An underwater vehicle carries a float along each side. Amidships, a short upright joins each float's carrier to the side rail below. Design that upright.

- Datum: the rail's axis. The rail is a horizontal aluminium tube, 25 mm outside and 2 mm thick.
- The float's axis runs parallel to the rail, 175 mm straight above it.
- The carrier is an aluminium shell round the float, with an outside radius of 68.15 mm. Straight below the float it offers at least 20 mm to each side of the upright's centreline.
- Both joints are permanent, and rail and carrier can be welded.
- Load: the float lifts 105 N in water and weighs 7.3 kg in air.
- The vehicle dives to 500 m in seawater. The upright may trap no more than a few millilitres of air under water, or of water on deck.
- Ten are needed a year.

The load is tiny: 105 N on a 25 × 2 mm tube's 145 mm² is under 1 MPa. Handling and welding therefore set the section, and I use the rail's own tube size in 6061-T6. Equal walls weld evenly, and one stock size serves both.

The foot is coped to the rail's 25 mm round, so the weld follows a close joint. The top ends 175 − 68.15 = 106.85 mm above the rail's axis. I leave it square: across 25 mm the carrier curves away by only 1.2 mm, which the weld fills, so a second cope isn't worth cutting.

Two 4 mm cross holes go through both walls. One is 7 mm under the top and lets the air out. The other is 22 mm above the rail's axis, clear of the lower weld, and drains all but about 3 ml. A flooded tube carries no depth pressure.

CAD program (FreeCAD, mm):

```python
"""Mid post."""

import FreeCAD as App
import Part
from FreeCAD import Vector

TUBE_D = 25
TUBE_WALL = 2
MID_RAIL_Z = 345
SADDLE_T = 3
DRAIN_D, VENT_DROP, DRAIN_RISE = 4, 7, 22  # every tube floods and drains: a hole this far under its top, and one this far from the axis of the tube that it stands on
FLOAT_D = 130
FLOAT_Z = 520
SADDLE_PLAY = 0.15
SADDLE_R = FLOAT_D / 2 + SADDLE_PLAY + SADDLE_T
POST_TOP = FLOAT_Z - SADDLE_R
X, Y, Z = Vector(1, 0, 0), Vector(0, 1, 0), Vector(0, 0, 1)


def coped_tube(d, length, holes):
    """A tube along z, coped for a frame tube along y at z = 0. Its holes along x let it flood and drain."""
    start = 5  # how far from the other tube's axis a coped end is sawn
    piece = Part.makeCylinder(d / 2, length - start, Z * start)
    cuts = [
        Part.makeCylinder(d / 2 - TUBE_WALL, length),
        Part.makeCylinder(TUBE_D / 2, 2 * d, Y * d, -Y),
    ]
    for z in holes:
        cuts.append(Part.makeCylinder(DRAIN_D / 2, 2 * d, Vector(-d, 0, z), X))
    for tool in cuts:
        piece = piece.cut(tool)
    return piece.removeSplitter()


d = TUBE_D
length = POST_TOP - MID_RAIL_Z

result = coped_tube(d, length, [DRAIN_RISE, length - VENT_DROP])
Part.show(result)
```
